Under a drone's nose a light camera hangs from soft mounts, next to the socket that feeds the payload. One part connects them all.

Datum: the socket's axis; x across, y rearward.

- Above: four rubber mounts, 10 mm in diameter, with M3 threads, at (±26, ±13).
- Below: two 10 mm pegs for the camera, held by M4 screws from above at (±26, 0).
- Centre: a panel socket with an M16 thread, a 24 mm shell above and a 19 mm hexagon nut below.
- The battery bay begins at y = 42.
- Camera up to 0.5 kg; 61 N in a hard landing.
- It must be stiff beside the rubber, and light.
- Needed: 120 a year.

All the interfaces lie in one plane, so a flat plate serves: 3 mm 6061, laser-cut with all its holes.

A 10 mm bar runs fore and aft at x = ±26 and joins two mounts with the peg between them. In a hard landing each peg pulls 30 N at the middle of a 26 mm span. At the 4.5 mm hole that is 195 / 8.25 = 24 MPa, so the plate hardly bends and the rubber does the moving.

A cross bar of the same width leads to a 30 mm hub round the 16.2 mm socket hole. The hub is wider than both the socket's shell and its nut.

An oval band, 7 mm wide and about 121 x 74 mm overall, joins the ends of the bars. Its rear edge is at y = 37, 5 mm clear of the battery bay.

The model, in CadQuery:

```python
"""Camera ring."""

import math

import cadquery as cq

CLEAR = {2.5: 2.9, 3: 3.4, 4: 4.5, 5: 5.5}
DAMPER_D = 10
DAMPER_X = 26
DAMPER_Y = 13
CAMERA_RING = (122, 74)
CAMERA_BAND = 7
CAMERA_T = 3
CAMERA_HUB = 30
OUTLET_D = 16
CORNER_R = 22


def quarters(x, y):
    return [(x, y), (-x, y), (-x, -y), (x, -y)]


a, b = CAMERA_RING[0] / 2, CAMERA_RING[1] / 2

# two shallow arcs meeting at x = +-(a + 6), with rounded tips
arc_r = ((a + 6) ** 2 + b**2) / (2 * b)
drop = arc_r - b
corner_x = math.sqrt((arc_r - CORNER_R) ** 2 - drop**2)
tip = corner_x + CORNER_R
tx = corner_x * arc_r / (arc_r - CORNER_R)
ty = drop * CORNER_R / (arc_r - CORNER_R)


def outline():
    return (
        cq.Workplane("XY")
        .moveTo(tx, ty)
        .threePointArc((0, b), (-tx, ty))
        .threePointArc((-tip, 0), (-tx, -ty))
        .threePointArc((0, -b), (tx, -ty))
        .threePointArc((tip, 0), (tx, ty))
        .close()
    )


window = outline().offset2D(-CAMERA_BAND).extrude(CAMERA_T)
spokes = (
    cq.Workplane("XY")
    .rarray(2 * DAMPER_X, 1, 2, 1)
    .rect(DAMPER_D, CAMERA_RING[1] - 2 * CAMERA_BAND - 4)
    .extrude(CAMERA_T)
)
bridge = cq.Workplane("XY").rect(2 * DAMPER_X, DAMPER_D).extrude(CAMERA_T)
hub = cq.Workplane("XY").circle(CAMERA_HUB / 2).extrude(CAMERA_T)

ring = (
    outline()
    .extrude(CAMERA_T)
    .cut(window)
    .union(spokes)
    .union(bridge)
    .union(hub)
)

result = (
    ring.faces(">Z")
    .workplane(origin=(0, 0, 0))
    .pushPoints(quarters(DAMPER_X, DAMPER_Y))
    .hole(CLEAR[3])
    .pushPoints([(-DAMPER_X, 0), (DAMPER_X, 0)])
    .hole(CLEAR[4])
    .pushPoints([(0, 0)])
    .hole(OUTLET_D + 0.2)
)
```
